Grip for a metal finger: this piece lies between the finger and a portafilter's handle, 25 to 35 mm thick, and is pressed on it with 140 N. With z along the gripper and x from its centre line, the closed finger's inner face, to which this piece is glued, is at x 22, 12 mm wide between chamfers of 1 mm. It is flat up to z 230, then curves toward the handle at a radius of 60 mm and ends at z 258. A block fills the space below z 192. The opposite finger faces it, and both open by up to 25 mm. The handle must centre itself and not slip when it is wet, warm or oily from coffee. We use 4,000 a year.

Round handles of different sizes centre themselves in a V. Mine opens at 120°, with its root 12 mm from the centre line when the jaws are closed. A pair would then close on 12 × 2 × sin 60° = 21 mm, so a 25 mm handle is squeezed before the jaws run out of travel. A 35 mm handle touches 8.75 mm off centre; at 20 mm of width the groove reaches 9 mm, so the pad need be no wider.

I press it in nitrile rubber, which stands coffee oil and grips when wet. It is 60 mm long, from z 194 to 254, for a long hold on the handle. There are 10 mm of rubber behind the groove where the finger is flat. Beyond z 230 the back follows the finger's curve and thins to 5 mm at the end, so the groove itself stays straight. The sides have 1° of draft for the mould.

CAD program (CadQuery, mm):

```python
"""Finger pad."""

import math
import cadquery as cq

DRAFT = 1
BLOCK_X = (4, 22)
FINGER_KNEE = 230
FINGER_R = 60
FINGER_PAD_Z = (194, 254)
FINGER_PAD_W = 20
VEE_X, VEE_ANGLE = 12, 120  # the groove's root, from the centre line when the jaws are closed, and its angle


def lean(height, angle=DRAFT):
    return height * math.tan(math.radians(angle))


def pad(span, width, seat_x):
    """A drafted block with the groove for the handle; its back lies on z = 0, and x runs along the gripper."""
    root, height = seat_x - VEE_X, seat_x - VEE_X + lean(width / 2 - 1, 90 - VEE_ANGLE / 2)
    outline = cq.Sketch().rect(span[1] - span[0], width).vertices().fillet(2)
    block = (
        cq.Workplane("XY", origin=(sum(span) / 2, 0, 0))
        .placeSketch(outline)
        .extrude(height, taper=DRAFT)
    )
    half = lean(width, VEE_ANGLE / 2)
    vee = (
        cq.Workplane("YZ")
        .polyline([(0, root), (half, root + width), (-half, root + width)])
        .close()
        .extrude(span[1])
    )
    return block.cut(vee)


def finger_tip_ramp():
    """What the finger's curved tip takes off the back of its pad."""
    curve = (
        cq.Workplane("XZ", origin=(FINGER_KNEE, 0, FINGER_R))
        .circle(FINGER_R)
        .extrude(FINGER_PAD_W, both=True)
    )
    return (
        cq.Workplane("XZ", origin=(FINGER_KNEE, 0, 0))
        .rect(FINGER_PAD_Z[1] - FINGER_KNEE, FINGER_R, centered=False)
        .extrude(FINGER_PAD_W, both=True)
        .cut(curve)
    )


result = pad(FINGER_PAD_Z, FINGER_PAD_W, BLOCK_X[1]).cut(finger_tip_ramp())
```
